Design the lid of a turntable's octagonal base, which also carries the pan spindle: 220 kg, 120 N m of tipping and 60 N m of torque, in rain. All positions are in mm from the pan axis. The base's rim is a 358 square with 36 cut off each corner at 45°. Its wall is 8, and 16 along the cut corners. It has M5 threads in 20 mm round bosses at (±99, ±173) and (±173, ±99), and 6 mm dowels standing 6 proud at (-154, -154) and (154, 154). The spindle is lowered in from above: a 199.9 barrel, with a 200 ring at its foot, under a 260 flange, with eight M6 threads on a 226 circle from 0° and a 6 mm dowel at 22.5°. A motor lead leaves the barrel's side at 202.5°. On top stand a locking socket, with two M5 screws at (±19.5, -143), and an M16 cable elbow at radius 167, 150°. Forty a year.

The plate must locate the spindle, stay flat and seal two joints. It is milled from 6061 and anodised.

Thickness is 12 mm. The socket's blind M5 holes are drilled 10.7 mm deep with their points, so 1.3 mm stays closed above the electronics.

The two base dowels are 436 mm apart, and two round holes would bind on any error in that distance. One hole is reamed; the other is a slot, 6.04 mm wide, with 0.3 mm of room each way along the line between them. Both are blind, so no water enters.

The 200 mm bore centres the 199.9 mm barrel with 0.1 mm of play. At 200 mm, the ring at the barrel's foot would have none to pass, so the spindle's designer is asked to turn it to 199.8 mm, which gives it 0.2 mm. A 200.1 mm bore would let the 200 mm ring through, but would double the barrel's play.

A 26 mm notch beside the 200 mm bore lets the motor's lead pass as the spindle goes down. It ends 2.5 mm inside the O-ring groove under the spindle's flange. A second groove underneath follows the base's rim, 4 mm in from its edge, and bends inward round each screw, which keeps the screw holes outside the seal.

The model, in build123d:

```python
"""Top plate."""

import math
from typing import NamedTuple
from build123d import *

DOWN = (Align.CENTER, Align.CENTER, Align.MAX)
FLIP = Rot(X=180)
LEFT, RIGHT = SIDES = (-1, 1)
PITCH = {2: 0.4, 3: 0.5, 4: 0.7, 5: 0.8, 6: 1, 8: 1.25, 10: 1.5}  # ISO 261 coarse
TAP_DRILL = {2: 1.6, 3: 2.5, 4: 3.3, 5: 4.2, 6: 5, 8: 6.8, 10: 8.5}
CLEARANCE = {2: 2.4, 3: 3.4, 4: 4.5, 5: 5.5, 6: 6.6, 8: 9}  # ISO 273 medium
COUNTERBORE = {4: 10, 5: 10, 6: 11, 8: 14}
COUNTERSINK = 2.25  # x d, for ISO 10642
DRILL_POINT, REAM_STOCK = 140, 0.2
LEAD_IN = 0.5
DOWEL_PLAY = 0.04  # where a bought dowel slips into a slot or hole
CORD_GROOVE_H = 1.5
FACE_GROOVE_W, CORD_BEND = 3, 6
DRAFT = 1


class Holes(NamedTuple):
    """A pattern of holes. Each place lies in a mouth, with its z pointing out of the metal."""
    kind: str  # drill, tap, ream, counterbore or countersink
    size: float  # the screw's size; for drill and ream, the diameter
    depth: float
    places: list
    through: bool = False
    head: float = 0  # depth of a counterbore
    fine: float = 0  # pitch of a fine thread


class DowelSlot(NamedTuple):
    """Takes the second of two dowels: close across, free along the line between them. Its place lies in the mouth, with x along that line."""
    size: float  # the dowel's
    room: float  # to either end
    depth: float
    place: Location
    through: bool = False


def spaced(count, start=0):
    return [start + k * 360 / count for k in range(count)]


def around(radius, angles, z, under=False):
    """Places on a bolt circle."""
    return [Rot(Z=a) * Pos(radius, 0, z) * (FLIP if under else Location()) for a in angles]


def at(points, z, under=False):
    return [Pos(x, y, z) * (FLIP if under else Location()) for x, y in points]


def corners(x, y):
    return [(-x, -y), (x, -y), (x, y), (-x, y)]


def on_four_sides(x, y):
    return corners(x, y) + corners(y, x)


def polar(radius, angle):
    return radius * math.cos(math.radians(angle)), radius * math.sin(math.radians(angle))


def lean(height, angle=DRAFT):
    return height * math.tan(math.radians(angle))


def on(frame, places):
    return [frame * p for p in places]


GLAND_HOLE = 16.3
BASE_H, BASE_HALF, BASE_FLAT = 180, 179, 143  # half sizes at the top
BASE_WALL = 8
TOP_T = 12
TOP_SCREWS = on_four_sides(99, 173)
TOP_DOWELS = [(-154, -154), (154, 154)]


def shifted(points, origin):
    return [(x + origin[0], y + origin[1]) for x, y in points]


BASE_DOWEL_HOLES = Holes("ream", 6, 10, at(TOP_DOWELS, BASE_H))
HOUSING_D = 200
HOUSING_BOLT_R = 113
HOUSING_DOWEL_ANGLE = 22.5
MOTOR_LEAD_ANGLE = 202.5
HOUSING_CORD_D = 246  # outside the housing's screws
HOUSING_TAPS = Holes("tap", 6, 15, around(HOUSING_BOLT_R, spaced(8), 0, True))
HOUSING_DOWEL_HOLE = Holes("ream", 6, 8, around(HOUSING_BOLT_R, [HOUSING_DOWEL_ANGLE], 0, True))
STOW_Y = -143
SOCKET_SCREW_X = 19.5
SOCKET_SCREWS = [(s * SOCKET_SCREW_X, 0) for s in SIDES]
HOSE_R = 167
HOSE_START = 150
LEAD_NOTCH_D, LEAD_NOTCH_AT = 26, polar(106, MOTOR_LEAD_ANGLE)  # the motor's lead passes here when the spindle is lowered in
TOP_BOLT_HOLES = Holes("drill", CLEARANCE[5], TOP_T, at(TOP_SCREWS, 0), True)
TOP_HOUSING_HOLES = Holes("drill", CLEARANCE[6], TOP_T, on(Pos(Z=-TOP_T), HOUSING_TAPS.places), True)
TOP_HOUSING_DOWEL = Holes("ream", 6, TOP_T, on(Pos(Z=-TOP_T), HOUSING_DOWEL_HOLE.places), True)
TOP_DOWEL_HOLE = Holes("ream", BASE_DOWEL_HOLES.size, 7, at(TOP_DOWELS[:1], -TOP_T, True))
TOP_DOWEL_SLOT = DowelSlot(BASE_DOWEL_HOLES.size, 0.3, TOP_DOWEL_HOLE.depth, Pos(*TOP_DOWELS[1], -TOP_T) * Rot(Z=45) * FLIP)
TOP_SOCKET_TAPS = Holes("tap", 5, 7.5, at(shifted(SOCKET_SCREWS, (0, STOW_Y)), 0))
TOP_HOSE_HOLE = Holes("drill", GLAND_HOLE, TOP_T, around(HOSE_R, [HOSE_START], 0), True)
TOP_HOLES = (TOP_BOLT_HOLES, TOP_HOUSING_HOLES, TOP_HOUSING_DOWEL, TOP_DOWEL_HOLE, TOP_SOCKET_TAPS, TOP_HOSE_HOLE)


def drill_size(holes):
    if holes.kind == "tap":
        return holes.size - holes.fine if holes.fine else TAP_DRILL[holes.size]
    if holes.kind == "ream":
        return round(holes.size, 1) - REAM_STOCK
    return holes.size if holes.kind == "drill" else CLEARANCE[holes.size]


def drill_depth(holes):
    """The full diameter of a blind hole runs three pitches past its thread."""
    return holes.depth + (0 if holes.through else {"tap": 3 * PITCH.get(holes.size, 1), "ream": 1}.get(holes.kind, 0))


def drill_tip(d):
    return lean(d / 2, 90 - DRILL_POINT / 2)


def hole_shape(holes):
    drill, deep = drill_size(holes) / 2, drill_depth(holes)
    if holes.kind in ("tap", "ream"):
        points = [(holes.size / 2, 0), (holes.size / 2, -holes.depth)] + ([] if holes.through else [(drill, -holes.depth), (drill, -deep)])
    elif holes.kind == "counterbore":
        wide = COUNTERBORE[holes.size] / 2
        points = [(wide, 0), (wide, -holes.head), (drill, -holes.head), (drill, -deep)]
    elif holes.kind == "countersink":
        wide = COUNTERSINK * holes.size / 2
        points = [(wide, 0), (drill, drill - wide), (drill, -deep)]
    else:
        points = [(drill, 0), (drill, -deep)]
    with BuildPart(mode=Mode.PRIVATE) as shape:
        with BuildSketch(Plane.XZ):
            Polygon((0, -deep - (0 if holes.through else drill_tip(2 * drill))), *points[::-1], (0, 0), align=None)
        revolve(axis=Axis.Z)
    return shape.part


def drill(*patterns):
    """Sinks the hole patterns into the part that is being built."""
    for holes in patterns:
        shape = hole_shape(holes)
        with Locations(*holes.places):
            add(shape, mode=Mode.SUBTRACT)


def dowel_slot_outline(slot):
    with BuildSketch(slot.place, mode=Mode.PRIVATE) as outline:
        SlotOverall(slot.size + 2 * slot.room, slot.size + DOWEL_PLAY)
    return outline.sketch


def cut_dowel_slot(slot):
    """Sinks the slot into the part that is being built."""
    extrude(dowel_slot_outline(slot), -slot.depth, mode=Mode.SUBTRACT)


def octagon(half_x, half_y, flat_x, flat_y):
    return [(half_x, -flat_y), (half_x, flat_y), (flat_x, half_y), (-flat_x, half_y), (-half_x, flat_y), (-half_x, -flat_y), (-flat_x, -half_y), (flat_x, -half_y)]


TOP_OUTLINE = octagon(BASE_HALF, BASE_HALF, BASE_FLAT, BASE_FLAT)


def rim_seal_line():
    """4 mm in from the edge of the base's rim, and inside each screw."""
    with BuildSketch(mode=Mode.PRIVATE) as line:
        Polygon(*TOP_OUTLINE, align=None)
        offset(amount=-BASE_WALL / 2, kind=Kind.INTERSECTION)
        with Locations(*TOP_SCREWS):
            Circle(CORD_BEND, mode=Mode.SUBTRACT)
        fillet([v for e in line.edges().filter_by(GeomType.LINE) for v in e.vertices()], CORD_BEND)
    return line.sketch


rim = rim_seal_line()
with BuildPart() as plate:
    with BuildSketch():
        Polygon(*TOP_OUTLINE, align=None)
        Circle(HOUSING_D / 2, mode=Mode.SUBTRACT)
    extrude(amount=-TOP_T)
    chamfer(plate.edges().group_by(Axis.Z)[-1], LEAD_IN)
    with Locations(LEAD_NOTCH_AT):
        Cylinder(LEAD_NOTCH_D / 2, TOP_T, align=DOWN, mode=Mode.SUBTRACT)
    with BuildSketch():  # groove of the housing's O-ring
        Circle((HOUSING_CORD_D + FACE_GROOVE_W) / 2)
        Circle((HOUSING_CORD_D - FACE_GROOVE_W) / 2, mode=Mode.SUBTRACT)
    extrude(amount=-CORD_GROOVE_H, mode=Mode.SUBTRACT)
    with BuildSketch(Plane.XY.offset(-TOP_T)):  # groove of the rim's cord
        add(Face(rim.wire().offset_2d(FACE_GROOVE_W / 2)))
        add(Face(rim.wire().offset_2d(-FACE_GROOVE_W / 2)), mode=Mode.SUBTRACT)
    extrude(amount=CORD_GROOVE_H, mode=Mode.SUBTRACT)
    drill(*TOP_HOLES)
    cut_dowel_slot(TOP_DOWEL_SLOT)

result = plate.part
```
